- Floor of a round mobile robot's base. Datum: its centre and top face, which lies 33 mm above the ground; 0° runs through a battery.
- Hangs from eight 15 mm square posts, radius 238.9, at 26.6° + 45° steps.
- Carries four 11.5 kg batteries at 0, 90, 180 and 270°, from radius 72 to 227, 130 wide; they must not slide.
- Four wheel units pass up through it at (±132, ±132), sweeping 119 mm circles. Their load goes elsewhere.
- A 50 mm slip ring floats at the centre; its 8 mm wide arm reaches 38 mm along 0°.
- Eight 3 mm walls stand on 18 mm tabs, 92 and 196 out, 68 either side of each battery's centreline.
- Eight doors turn on 5 mm pins, radius 247.4, at 19.5° + 45° steps. Skins reach in to radius 257.5; at the seams (22.5° + 45° steps) an opening edge swings in to 235. Fingers reach behind them at −13.3° + 45° steps.
- 25 a year.

The batteries put 4 × 11.5 × 9.81 = 451 N on the plate, and walls and doors add little, so it can have large openings. I laser-cut it from 8 mm 6061-T6, then drill and slot it from below in one set-up; reaming and tapping follow.

The rim has a radius of 256, which is 1.5 mm behind a skin that is pushed fully in. It is notched to radius 233.5 at each seam for the swinging edge, and has a 24 mm wide notch per door for a finger.

The wheel openings are 124 mm, 2.6 mm clear of the sweep all round. They leave a ring 7.3 mm wide at the rim, enough because no wheel load passes through it.

Eight millimetres give the M5 threads of the battery stops ten turns and hold the hinge pins. A 6 mm pin behind each battery sets its inner position. The post screws are countersunk, so no head hangs below the plate. The wall slots are 20.6 mm long, so that a tab's square corners clear their round ends.

The part in CadQuery (millimetres):

```python
"""Bottom plate. Its underside is z = 0, so the brief's datum, the top face, is z = 8."""

import math
import cadquery as cq


def polar(r, degrees):
    return r * math.cos(math.radians(degrees)), r * math.sin(math.radians(degrees))


def swung(point, degrees):
    c, s = polar(1, degrees)
    return point[0] * c - point[1] * s, point[0] * s + point[1] * c


def quartered(*points):
    return [swung(p, 90 * k) for k in range(4) for p in points]


def arc_angle(length, r):
    return math.degrees(length / r)


CLEARANCE = {3: 3.4, 4: 4.5, 5: 5.5, 6: 6.6}  # ISO 273, medium
SINK = 2.24  # head of an ISO 10642 screw, in diameters
BOTTOM_T = 8
BASE_R = 262.5
SKIN_T = 2
CARRIER_DEPTH = 11
CARRIER_T = 1.5
KNUCKLE_FLAT = 2
PIN_D = 5
KNUCKLE_BORE = 5.2
HINGE_EDGE, POST_OFF_SEAM = 15, 17  # along the rim from the seam
RIM_DEPTH, SWING_NOTCH = 6.5, (14, 29)  # plates end under the skin and are notched for its edge
POST_W = 15
MAGNET_T = 5
MAGNET_SUNK = 3
STRIKER_D = 11
STRIKER_T = 1.5
FINGER_W = 24
FINGER_OFF_SEAM = 42


class Door:
    """One ring of doors. A door is drawn about the robot's axis with its middle on +x, its hinge at the
    end toward +y."""

    def __init__(self, count, first, r, finger):
        self.count, self.first, self.r, self.finger = count, first, r, finger

    half = property(lambda d: 180 / d.count)
    middles = property(lambda d: [d.first + 2 * d.half * k for k in range(d.count)])
    carrier_r = property(lambda d: d.r - CARRIER_DEPTH)
    inner_r = property(lambda d: d.carrier_r - CARRIER_T)
    hinge_end = property(lambda d: d.half - arc_angle(HINGE_EDGE, d.carrier_r))
    pin = property(lambda d: swung((d.inner_r - KNUCKLE_BORE / 2, KNUCKLE_FLAT), d.hinge_end))
    pins = property(lambda d: [swung(d.pin, a) for a in d.middles])
    striker_r = property(lambda d: math.sqrt(d.inner_r**2 - (STRIKER_D / 2) ** 2))
    post_r = property(lambda d: d.striker_r - STRIKER_T - (MAGNET_T - MAGNET_SUNK) - POST_W / 2)
    post_angle = property(lambda d: arc_angle(POST_OFF_SEAM, d.post_r) - d.half)
    posts = property(lambda d: [polar(d.post_r, a + d.post_angle) for a in d.middles])
    finger_angle = property(lambda d: arc_angle(FINGER_OFF_SEAM, d.r) - d.half)


BASE_DOOR = Door(count=8, first=0, r=BASE_R, finger=16)
MODULE = (132, 132)
MODULES = quartered(MODULE)
SLIP_RING_D = 50
SLIP_RING_PLAY = 2
TORQUE_ARM = (38, 8, 4)
BATTERY, BATTERY_R = (155, 130, 195), 72  # a U1 block standing on end, its lid outward; the bay takes one 2 mm larger each way
WALL_Y = 66.5
WALL_T = 3
WALL_TABS = (92, 196)
WALL_SLOT = (20.6, 3.2)
WHEEL_OPENING_D = 124
BATTERY_STOP = (18, 36, 6)
BATTERY_STOP_AT = (BATTERY_R + BATTERY[0] + BATTERY_STOP[0] / 2, 0)
BATTERY_STOP_SCREW = (BATTERY_STOP_AT[0] + 1, 0)
BATTERY_PIN_AT = (BATTERY_R - 3, 0)

WALL_SLOTS = [(sx * x, sy * (WALL_Y + WALL_T / 2)) for x in WALL_TABS for sx in (-1, 1) for sy in (-1, 1)]


def door_rim(door, t):
    """A plate that lies behind the skins, notched at each seam for the edge of the door that swings in, and for a finger."""
    wide, deep = SWING_NOTCH
    finger = cq.Sketch().rect(2 * door.finger, FINGER_W).vertices().fillet(4)
    return (
        cq.Workplane("XY")
        .circle(door.r - RIM_DEPTH)
        .extrude(t)
        .polarArray(door.r, door.first + door.half, 360, door.count)
        .slot2D(2 * deep, wide)
        .cutBlind(t)
        .polarArray(door.r - SKIN_T, door.first + door.finger_angle, 360, door.count)
        .placeSketch(finger)
        .cutBlind(t)
    )


reach, wide = TORQUE_ARM[0] + 6, TORQUE_ARM[1] + SLIP_RING_PLAY

bottom = (
    door_rim(BASE_DOOR, BOTTOM_T)
    .pushPoints(MODULES)
    .circle(WHEEL_OPENING_D / 2)
    .cutBlind(BOTTOM_T)
    .pushPoints([(0, 0)])
    .circle(SLIP_RING_D / 2 + SLIP_RING_PLAY)
    .cutBlind(BOTTOM_T)
    .pushPoints([(reach / 2, 0)])
    .slot2D(reach, wide)
    .cutBlind(BOTTOM_T)
)

# wall slots
bottom = (
    bottom.pushPoints(WALL_SLOTS)
    .slot2D(*WALL_SLOT)
    .cutBlind(BOTTOM_T)
    .pushPoints([(y, x) for x, y in WALL_SLOTS])
    .slot2D(*WALL_SLOT, 90)
    .cutBlind(BOTTOM_T)
)

# hinge pins, battery pins, battery stops
bottom = (
    bottom.pushPoints(BASE_DOOR.pins)
    .circle(PIN_D / 2)
    .cutBlind(BOTTOM_T)
    .pushPoints(quartered(BATTERY_PIN_AT))
    .circle(6 / 2)
    .cutBlind(BOTTOM_T)
    .pushPoints(quartered(BATTERY_STOP_SCREW))
    .circle(5 / 2)
    .cutBlind(BOTTOM_T)
)

# frame posts, sunk from the underside, where y runs the other way
underside = cq.Workplane(cq.Plane(origin=(0, 0, 0), xDir=(1, 0, 0), normal=(0, 0, -1)))
bottom = (
    bottom.copyWorkplane(underside)
    .pushPoints([(x, -y) for x, y in BASE_DOOR.posts])
    .cskHole(CLEARANCE[6], SINK * 6, 90)
)

result = bottom
```
